Draw the structural half of a robot's upper arm, between the roll joint and the elbow. Distances run along the arm from the shoulder axis, heights from the arm's centreline.

- Roll plug: 43.8 wide, 37.8 high, corners 9.9, from 161.4 to 187.6 mm. It has M3 inserts in both sides at 166 and 182, and in top and bottom at 182.
- Elbow servo: 65 × 30 × 48 mm, shaft upward at 250, case from 200 to 265, top at +18. Its ears rest at +4, with screws at 195 and 270, 17 apart.
- Bearing yoke on those ears: 34.4 wide, from 190 to 275, with a round sleeve of 37 about the shaft.
- A separate lid closes the underside below −10, from 194 outward.
- The forearm and its strap sweep above +21.
- The shoulder housing ends at 160; its outline is 48 × 42, corners 12. Continue it.

A blocked hand pushes 31.5 N at 635 mm; less the weight beyond, that is about 12 N·m at 195. Five a year, used indoors.

With five a year and seats for a servo inside, printing in ABS suits it. It is printed solid and lying on its top, so the layers run along the arm and bending pulls along them.

Round the plug it is a closed tube with 2 mm walls and 0.1 mm of room a side, held by six countersunk screws. Just past the plug it opens, above for the yoke from 189.7 mm and below for the lid from 194, so the sides are 7 mm thick from 188 to 202 mm, and 6.5 beside the yoke. I estimate 27 MPa there with the hand blocked, against 35 along the layers; a load test must confirm it.

The servo's ears rest on seats 8 mm deep, with melted-in M3 inserts. The openings leave 0.2 mm round the servo and 0.3 mm round the yoke. Four more inserts along the seam take the lid's screws.

CAD program (CadQuery, mm):

```python
"""Upper arm."""

import cadquery as cq

UPPER_ARM = 250
PLAY = 0.2
M3_HOLE = 3.4
INSERT_D, INSERT_DEPTH = 4, 5
BIG_L, BIG_W, BIG_H, BIG_NOSE = 65, 30, 48, 15            # large servo, ear holes 75 x 17
BIG_EAR = 10
BIG_EAR_Z = -14
BIG_HOLES = [(x, y) for x in (BIG_NOSE + 5, BIG_NOSE - BIG_L - 5) for y in (-8.5, 8.5)]
LEAD_ROOM = 6                                             # off a large servo's nose, for its lead to turn in
SLEEVE_D = 37
SKIRT = 1.8
SKIRT_PLAY = 0.4
BAR_W, BAR_H, BAR_R, BAR_WALL = 48, 42, 12, 2
ROLL_SEAM = -160
ARM_START = -161.4
LID_START = -194
BAR_END = -278
LID_SEAM = -10
ARM_NECK_Y, ARM_NECK_WALL = (-188, -202), 7               # sides and roof are thick where the closed tube opens for the elbow's yoke and the lid
ELBOW_Z = 18
ARM_LID_SCREWS = [(x, y) for x in (-19.2, 19.2) for y in (ARM_NECK_Y[1], -258)]
PLUG_SCREW_Y = (-166, -182)


def frame(origin, x, z):
    return cq.Location(cq.Plane(origin=origin, xDir=x, normal=z))


ELBOW_STACK = frame((0, -UPPER_ARM, ELBOW_Z), (0, -1, 0), (0, 0, 1))


def block(x0, x1, y0, y1, z0, z1):
    return cq.Workplane("XY", origin=(min(x0, x1), min(y0, y1), min(z0, z1))).box(
        abs(x1 - x0), abs(y1 - y0), abs(z1 - z0), centered=False
    )


def sunk_hole(d, hole, depth=6):
    """Clearance hole and countersink for an ISO 10642 screw whose head lies at z = 0."""
    head = 2.24 * d
    return (
        cq.Workplane("XZ")
        .polyline([
            (0, 2), (head / 2, 2), (head / 2, 0),
            (hole / 2, (hole - head) / 2), (hole / 2, -depth), (0, -depth),
        ])
        .close()
        .revolve(360, (0, 0), (0, 1))
    )


def yoke_room(grow=0):
    width = BIG_W + 2 * (SKIRT_PLAY + SKIRT + grow)
    base = cq.Workplane("XY", origin=(0, 0, BIG_EAR_Z))
    # the rounder nose clears the strap as the elbow turns
    nose = (
        base.center(BIG_NOSE, 0)
        .rect(2 * (BIG_EAR + grow), width)
        .extrude(BAR_H)
        .edges("|Z").fillet(8 + grow)
    )
    sleeve = cq.Workplane("XY", origin=(0, 0, BIG_EAR_Z)).circle(SLEEVE_D / 2 + grow).extrude(BAR_H)
    return (
        cq.Workplane("XY", origin=(BIG_NOSE - BIG_L / 2, 0, BIG_EAR_Z))
        .rect(BIG_L + 2 * (BIG_EAR + grow), width)
        .extrude(BAR_H)
        .edges("|Z").fillet(2 + grow)
        .cut(block(BIG_NOSE, BIG_NOSE + BIG_L, -BIG_W, BIG_W, BIG_EAR_Z - 1, BIG_EAR_Z + BAR_H + 1))
        .union(nose)
        .union(sleeve)
    )


def bar(y0, y1, less=0):
    return (
        cq.Workplane("XZ", origin=(0, y0, 0))
        .rect(BAR_W - 2 * less, BAR_H - 2 * less)
        .extrude(y0 - y1)
        .edges("|Y").fillet(BAR_R - less)
    )


def big_servo_room():
    """Opening for a large servo and its lead's grommet, with the inserts under its ears."""
    inserts = (
        cq.Workplane("XY", origin=(0, 0, BIG_EAR_Z))
        .pushPoints(BIG_HOLES)
        .circle(INSERT_D / 2)
        .extrude(-INSERT_DEPTH - 1.5)
    )
    return (
        block(BIG_NOSE - BIG_L - PLAY, BIG_NOSE + PLAY, -BIG_W / 2 - PLAY, BIG_W / 2 + PLAY, -BIG_H - 1, 0)
        .union(block(BIG_NOSE, BIG_NOSE + LEAD_ROOM, -3.5, 3.5, -BIG_H - 1, 0))
        .union(inserts)
    )


PLUG_SCREWS = ([frame((side * BAR_W / 2, y, 0), (0, 1, 0), (side, 0, 0)) for side in (-1, 1) for y in PLUG_SCREW_Y]
               + [frame((0, PLUG_SCREW_Y[1], side * BAR_H / 2), (0, 1, 0), (0, 0, side)) for side in (-1, 1)])


def upper_arm_housing():
    room = bar(ROLL_SEAM, BAR_END + BAR_WALL, BAR_WALL)
    for side in (-1, 1):
        room = room.cut(block(side * (BAR_W / 2 - ARM_NECK_WALL), side * BAR_W, *ARM_NECK_Y, -BAR_H, BAR_H))
    room = room.cut(block(-BAR_W, BAR_W, *ARM_NECK_Y, BAR_H / 2 - ARM_NECK_WALL, BAR_H))
    for x in (BIG_NOSE, BIG_NOSE - BIG_L - BIG_EAR - 2):
        ledge = block(x, x + BIG_EAR + 2, -BAR_W, BAR_W, BIG_EAR_Z - 8, BIG_EAR_Z)
        room = room.cut(ledge.val().moved(ELBOW_STACK))
    room = room.cut(cq.Workplane("XY").pushPoints(ARM_LID_SCREWS).circle(4.4).extrude(BAR_H / 2, both=True))

    housing = bar(ARM_START, BAR_END).faces("<Y").edges().fillet(2).cut(room)
    openings = [
        big_servo_room(),
        yoke_room(0.3),
        # no knife edges where the openings run out in the rounded corners
        block(BIG_NOSE - BIG_L - BIG_EAR - 0.3, BIG_NOSE + BIG_EAR + 0.3, -BAR_W, BAR_W, PLAY, BAR_H),
        block(BIG_NOSE - BIG_L - PLAY, BIG_NOSE + PLAY, -BAR_W, BAR_W, -ELBOW_Z - BAR_H / 2 + 1, -BIG_H),
    ]
    for opening in openings:
        housing = housing.cut(opening.val().moved(ELBOW_STACK))
    return housing


lid_inserts = (
    cq.Workplane("XY", origin=(0, 0, LID_SEAM))
    .pushPoints(ARM_LID_SCREWS)
    .circle(INSERT_D / 2)
    .extrude(INSERT_DEPTH + 1.5)
)

part = (
    upper_arm_housing()
    .cut(block(-BAR_W, BAR_W, BAR_END, LID_START, LID_SEAM, -BAR_H))   # round the plug it stays a closed tube
    .cut(lid_inserts)
)
plug_hole = sunk_hole(3, M3_HOLE).val()
for place in PLUG_SCREWS:
    part = part.cut(plug_hole.moved(place))

result = part
```
